To tension a toothed belt, a 1.5 kg servo motor has to slide a few millimetres along a robot's forearm and then be clamped. Design what it is mounted on, 800 a year. From the motor's nominal axis, x along the belt and away from the wrist, the forearm offers a flat floor in a pocket 100 mm wide, open between y ±33 so that the motor's body lies behind it and its shaft points out, with M5 threads at x ±22, y ±41, and a 16 mm round cam, 3 thick, turning on a pivot at x 0, y 41.5 with its centre 2.5 off, which must push the mount away from the wrist. The motor has a 60 mm square flange, a 50 mm pilot 3 long, and four 5.5 mm holes on a 70 circle; the belt pulls with about 180 N.

Sliding and clamping in one plane needs only a flat plate. It measures 66 × 98, so the pocket's walls leave 1 mm on each side in y. Four slots, 5.5 wide, let it travel 3 mm either way under its clamping screws, a little more than the cam's 2.5.

The cam works in a notch in one end. The notch is 16.4 wide, so the cam bears on the flank away from the wrist and has slight play on the other. About 5 mm of metal stays between the notch and the pilot hole.

That hole is 50.4 and centres the motor closely enough, since the belt is adjusted anyway. The motor's screws thread into the plate, and 4.76 mm gives M5 six turns. S235 is enough for 180 N; the laser cuts all but the threads, and zinc keeps the sliding faces from rusting.

The part in FreeCAD (millimetres):

```python
"""Motor plate."""

import math

import FreeCAD as App
import Part
from FreeCAD import Vector

CLEAR = {3: 3.4, 4: 4.5, 5: 5.5, 6: 6.6, 8: 9, 10: 11, 12: 13.5}
PILOT, PCD, SCREW = 50, 70, 5
THICK_SHEET = 4.76
MOTOR_PLATE, MOTOR_SLOTS, SLOT_TRAVEL = (66, 98), (44, 82), 6
ECCENTRIC_D = 16
ECCENTRIC_Y = 39


def ring(pcd, count, start=0):
    turns = [math.radians(start + 360 * k / count) for k in range(count)]
    return [Vector(pcd / 2 * math.cos(t), pcd / 2 * math.sin(t), 0) for t in turns]


def corners(length, width):
    return [Vector(a * length / 2, b * width / 2, 0) for a, b in ((1, 1), (-1, 1), (-1, -1), (1, -1))]


def outline(points):
    """The face inside square corners (x, y, r), each rounded to its radius."""
    bends = []
    for i, (x, y, r) in enumerate(points):
        corner = Vector(x, y, 0)
        before = (Vector(*points[i - 1][:2], 0) - corner).normalize() * r
        after = (Vector(*points[(i + 1) % len(points)][:2], 0) - corner).normalize() * r
        middle = corner + (before + after) * (1 - math.sqrt(0.5))
        bends.append((corner + before, middle, corner + after))
    edges = []
    for (a, m, b), (c, _, _) in zip(bends, bends[1:] + bends[:1]):
        edges += [Part.Arc(a, m, b).toShape(), Part.LineSegment(b, c).toShape()]
    return Part.Face(Part.Wire(edges))


def slot(p, travel, d):
    x0, x1, r = p.x - travel / 2, p.x + travel / 2, d / 2
    a, b = Vector(x0, p.y - r, 0), Vector(x1, p.y - r, 0)
    c, e = Vector(x1, p.y + r, 0), Vector(x0, p.y + r, 0)
    return Part.Face(Part.Wire([
        Part.LineSegment(a, b).toShape(),
        Part.Arc(b, Vector(x1 + r, p.y, 0), c).toShape(),
        Part.LineSegment(c, e).toShape(),
        Part.Arc(e, Vector(x0 - r, p.y, 0), a).toShape(),
    ]))


def belt_plate_edge():
    """With a notch for the eccentric, which bears on its rear flank."""
    side, top, low = MOTOR_PLATE[0] / 2, MOTOR_PLATE[1] / 2, ECCENTRIC_Y - ECCENTRIC_D / 2 - 0.5
    rear, front = ECCENTRIC_D / 2, -ECCENTRIC_D / 2 - 0.4
    return [(side, -top, 4), (side, top, 4), (rear, top, 2), (rear, low, 3),
            (front, low, 3), (front, top, 2), (-side, top, 4), (-side, -top, 4)]


def make_motor_plate():
    up = Vector(0, 0, THICK_SHEET)
    sheet = outline(belt_plate_edge()).extrude(up)
    windows = [slot(p, SLOT_TRAVEL, CLEAR[5]).extrude(up) for p in corners(*MOTOR_SLOTS)]
    holes = [Part.makeCylinder((PILOT + 0.4) / 2, THICK_SHEET + 2, Vector(0, 0, -1))]
    tapped = [Part.makeCylinder(SCREW / 2, THICK_SHEET + 2, p + Vector(0, 0, -1)) for p in ring(PCD, 4, 45)]
    return sheet.cut(windows + holes + tapped)


result = make_motor_plate()
Part.show(result)
```
